Each driven axle of a small indoor robot turns in two 12 × 28 × 8 bearings, stacked with a spacer in a 28 mm bore. The stack ends flush with the block's outer face. We need the piece that keeps it in. It has to hold the outer ring and leave the inner ring, 17.1 mm in outside diameter, free to turn.

The block's face is 48 mm wide, centred on the bore, and has four M3 threads, 8 mm deep, on a 37 mm circle. A 16 mm shaft collar passes through the middle. A rotating hub, 27 mm in diameter, starts 5 mm out from the face. Sideways scrubbing of the tyre can push the stack outward with about 110 N. The air is dry, with some floor dust. Two per robot, 40 a year.

The job is to clamp a ring against 110 N in a 5 mm gap, so a flat washer with four holes is enough. It is laser-cut from 2 mm mild steel and zinc-plated, with no machining.

The 24 mm bore overlaps the 28 mm outer ring by 2 mm all round. It stays 3.4 mm clear of the inner ring and 4 mm clear of the shaft collar. The outside is 46 mm, which keeps it 1 mm inside the block's edges and leaves 2.8 mm of metal outside each screw hole. The 3.4 mm holes sit on the 37 mm circle.

With a low button head of 1.65 mm on the 2 mm sheet, everything ends 3.65 mm from the block, short of the hub's 5 mm. Shared among four M3 screws, 110 N is a light load.

The part in CadQuery (millimetres):

```python
"""Bearing retainer."""

import cadquery as cq

CLEAR = {2: 2.4, 3: 3.4, 4: 4.5, 5: 5.5, 6: 6.6, 8: 9}
THIN_T = 2
BLOCK_LIP_D = 24
RETAINER_D = 46
RETAINER_PCD = 37


result = (
    cq.Workplane("XY")
    .circle(RETAINER_D / 2)
    .circle(BLOCK_LIP_D / 2)
    .extrude(THIN_T)
    .faces(">Z")
    .workplane(origin=(0, 0, THIN_T))
    .polarArray(RETAINER_PCD / 2, 0, 360, 4)
    .hole(CLEAR[3])
)
```
